Two wheels have to be carried under a toy airplane of up to 45 g, on something that a child can push in and pull out. Datum is the middle of a slot in the plastic belly, at its mouth.

The slot runs across the airplane, 11.5 mm long and 2 mm wide, with ends pointed at 90°, and is 9.4 mm deep. Inside it, 1.9 mm each side of the middle, a pair of ribs keeps the wire upright; the gap between them narrows from 1.0 mm near the mouth to 0.82 mm at the roof. The wheels' axis lies 28 mm below and 2 mm aft. The wheels' centres are 27.5 mm each side; their hubs are 4.2 mm long with a 1.0 mm bore. Caps with a 0.75 mm bore, 3.6 mm deep, are pressed on outside, from 29.9 mm out, and want about 0.05 mm of press.

A firm landing brings 0.66 N on each wheel; worse ones should bend it and let it spring back. Wet grass is normal. 100,000 a year.

A single bent wire can be axle, leg and clip at once. Stainless spring steel stands wet grass and springs back.

The caps' press fit asks for 0.8 mm, and the strength agrees. A wheel is 22.2 mm outboard of the slot, so 0.66 N × 22.2 mm = 14.7 N·mm. Over the wire's section modulus of 0.050 mm³ that is about 290 MPa, less than a third of what spring-hard 301 bears, so landings three times as hard still spring back.

The loop's legs are 10.6 mm apart at the mouth, where the pointed ends leave room for 10.4, so they grip there. They lean in by 3.5° to 9.5 mm at the top. That keeps the stiff upper corners clear, and the springy part does the holding. The legs then splay to the axles, which end 33.5 mm out, at the bottom of the caps. All bends have a 1.6 mm radius.

The model, in FreeCAD:

```python
"""Gear wire. The middle of the slot's mouth lies at y = 42, z = 0; y runs aft and z up."""

import math
import FreeCAD as App
import Part
from FreeCAD import Vector


def tan(degrees):
    return math.tan(math.radians(degrees))


GEAR_D = 0.8
GEAR_R = 1.6
GEAR_Y, GEAR_TOP, GEAR_HALF = 42, 9, 5.3
GEAR_LEAN = 3.5  # the loop narrows from the slot's mouth up, so that its springy legs bear there and its stiff top stays clear
AXLE_Y, AXLE_Z, AXLE_X = 44, -28, (24.4, 33.5)


def gear_corners():
    left = [*((GEAR_HALF - z * tan(GEAR_LEAN), GEAR_Y, z) for z in (GEAR_TOP, -0.9)), *((x, AXLE_Y, AXLE_Z) for x in AXLE_X)]
    return [Vector(-x, y, z) for x, y, z in left[::-1]] + [Vector(*p) for p in left]


def fillet_polyline(points, radius):
    edges = []
    start = points[0]
    for before, corner, after in zip(points, points[1:], points[2:]):
        u = (before - corner).normalize()
        v = (after - corner).normalize()
        half = u.getAngle(v) / 2
        trim = radius / math.tan(half)
        arc_start = corner + u * trim
        arc_middle = corner + (u + v).normalize() * (radius / math.sin(half) - radius)
        arc_end = corner + v * trim
        edges.append(Part.LineSegment(start, arc_start).toShape())
        edges.append(Part.Arc(arc_start, arc_middle, arc_end).toShape())
        start = arc_end
    edges.append(Part.LineSegment(start, points[-1]).toShape())
    return Part.Wire(edges)


path = fillet_polyline(gear_corners(), GEAR_R)
profile = Part.Wire([Part.makeCircle(GEAR_D / 2, gear_corners()[0], Vector(1, 0, 0))])
wire = path.makePipeShell([profile], True, False)

result = wire
Part.show(result)
```
